Two upright cheeks, 56 mm wide, 12 mm thick and 50 mm apart, stand on a foot at each side of a clamped machine head and stop it from turning; this part joins each pair, and 300 are needed a year. Heights are from the foot: the head pushes one cheek sideways with 2.9 kN at 201 mm, and its underside lies at 185 mm when new and sinks to 171 mm with wear. When the head is tipped open its pin rests at 187.5 mm, and its heel hangs 55 mm below the pin with its face 16.5 mm to the inner side of the pin's axis, where the part must stop it, at up to 5 kN if the head is let fall.

Alone, the pushed cheek would be a 12 mm plate bent over its thin side: 2.9 kN × 201 mm on 1,344 mm³ is over 430 MPa. Joined by a web, the two cheeks act as one channel and the stress at the foot falls to some 15 MPa. The cheek's free end above the web sees about 70 MPa.

The web is S355 flat bar, 50 × 12 mm, so its width is the gap between the cheeks and only sawing is left. It is cut to 170 mm, which keeps it 1 mm below the head at the end of its wear.

Its outer face is the stop for the open head. The heel lands on the top 37 mm of it, and 5 kN across the 50 mm between the welded edges bends the bar with less than 50 MPa.

The model, in FreeCAD:

```python
"""Guide post. Stands between two cheeks; at the head's pin, its outer face stops the heel of the open head."""

import FreeCAD as App
import Part
from FreeCAD import Vector

BASE_Z = 496
BACKING_T = 6
RUBBER_T = 14
WEAR = 14
ROTOR_H = 141
WEAR_T = 9.5
ROTOR_Z = BASE_Z + BACKING_T + RUBBER_T + WEAR_T
HEAD_Z = 2 * ROTOR_Z + ROTOR_H - BASE_Z
POST_GAP = 50
POST_T = 12
POST_FOOT = (64, 140, 15)

result = Part.makeBox(
    POST_T,
    POST_GAP,
    HEAD_Z - WEAR - 1 - BASE_Z - POST_FOOT[2],
    Vector(-POST_T / 2, -POST_GAP / 2, 0),
)
Part.show(result)
```
